- One of two counter-rotating rollers that pinch 18 g balls off a column of sushi rice, one every 60 degrees.
- Axes 48 mm apart. The partner is 50 mm across, with pockets facing this roller's. Measured from one end, it has 5.2 mm grooves down to 45 mm diameter, centred at 6.5, 14.5 and so on to 46.5.
- The tips must overlap to cut the rice. Two facing pockets hold about 19 cm³.
- Shaft: 9.96 mm, with four parallel 3 × 18 mm cross pins at 8.5, 20.5, 32.5 and 44.5 from the end.
- Fits between plates 54 mm apart; slides off by hand for washing, and should go back either way round.
- Torque: 7.1 N m for 0.3 s in a jam.
- Food contact, wet sticky rice.
- 300 a year.

Rice releases well from polyethylene, so I turn the roller from HDPE bar, 50 mm across and 53 long, and mill six pockets. The tips overlap the partner's by 2 mm. Seven grooves, 5.2 wide and 45 mm in diameter, let its lands through with 1.2 mm at each side and 0.5 mm at the bottom.

The ridges are 8 mm wide at the end faces. Further in, the pockets deepen and leave 3 mm ridges, which gives the volume. The deepest floor is 11 mm from the axis, about 6 mm outside the bore.

A slot 3.2 × 18.6 mm runs the whole length, under two ridges, and slides over all four pins. In a jam each pin end presses with 7,100 / (8 × 7) = 127 N. A round pin meets the slot's flat wall on a line 3.95 mm long, and sinks in until the HDPE carries it at about 60 MPa, some 2.5 times its yield strength. That takes a strip 127 / (3.95 × 60) = 0.54 mm wide, in a dent 0.54² / (8 × 1.5) = 0.02 mm deep, which does no harm. A single pin would press with 507 N at each end, sink in about 0.45 mm and crush the plastic.

Grooves, pockets and slot are the same from both ends, so it cannot go on wrongly. If the machine stops with the tips in each other's grooves, the lands lock the two rollers endwise; they then slide off, and back on, only as a pair.

CAD program (CadQuery, mm):

```python
"""Left forming roller."""

from math import cos, pi, sin
import cadquery as cq

ROLLER_L = 53
FORM_D, POCKETS, POCKET_R, RIDGE_END = 50, 6, 8, 8
RIDGE_T, POCKET_LIP = 3, 0.7                           # between their ends the pockets deepen, so that a pair holds the 19 cm3 of a ball
COMB_PITCH, COMB_W, COMB_D, COMBS = 8, 5.2, 45, 7      # the overlapping tips pass through each other
SLOT_W = 3.2
FORM_PIN = 18
LARGE = (10, 19, 5, 17, 9.6, 1.8, 1)           # the first is the shaft's nominal diameter; the others are not used here


def polar(radius, angle):
    return radius * cos(angle), radius * sin(angle)


def comb_grooves(hand):
    """From and to, along the roller. The two hands are half a pitch apart, and each is the same from both ends, so a roller fits either way round."""
    count = COMBS - hand
    middles = [ROLLER_L / 2 + (k - (count - 1) / 2) * COMB_PITCH for k in range(count)]
    return [(z - COMB_W / 2, z + COMB_W / 2) for z in middles]


def pocket_centre(ridge):
    """How far out the middle of a pocket's round floor lies, between ridges of that thickness."""
    return (ridge / 2 + POCKET_R) / sin(pi / POCKETS)


def pocket(ridge, start, end):
    """A pocket on +x with round ends; its flanks are parallel to the ridges."""
    apex, (x, y) = pocket_centre(ridge), polar(FORM_D / 4, pi / POCKETS)
    core = (
        cq.Workplane("XY", origin=(0, 0, start + POCKET_R))
        .polyline([(apex, 0), (apex + x, -y), (apex + x, y)])
        .close()
        .extrude(end - start - 2 * POCKET_R)
    )
    return core.shell(POCKET_R).union(core)


hand = 0

bore, pockets = LARGE[0] + 0.1, (pocket(RIDGE_END, -POCKET_R - 1, ROLLER_L + POCKET_R + 1), pocket(RIDGE_T, POCKET_LIP, ROLLER_L - POCKET_LIP))
roller = (
    cq.Workplane("XY")
    .circle(FORM_D / 2)
    .circle(bore / 2)
    .extrude(ROLLER_L)
    .edges(cq.selectors.RadiusNthSelector(0))
    .chamfer(0.6)
)
for start, end in comb_grooves(hand):
    groove = (
        cq.Workplane("XY", origin=(0, 0, start))
        .circle(FORM_D / 2 + 1)
        .circle(COMB_D / 2)
        .extrude(end - start)
    )
    roller = roller.cut(groove)
for room in pockets:
    for k in range(POCKETS):
        roller = roller.cut(room.rotate((0, 0, 0), (0, 0, 1), k * 360 / POCKETS))
slot = cq.Workplane("XY").rect(SLOT_W, FORM_PIN + 0.6).extrude(ROLLER_L)

result = roller.cut(slot)
```
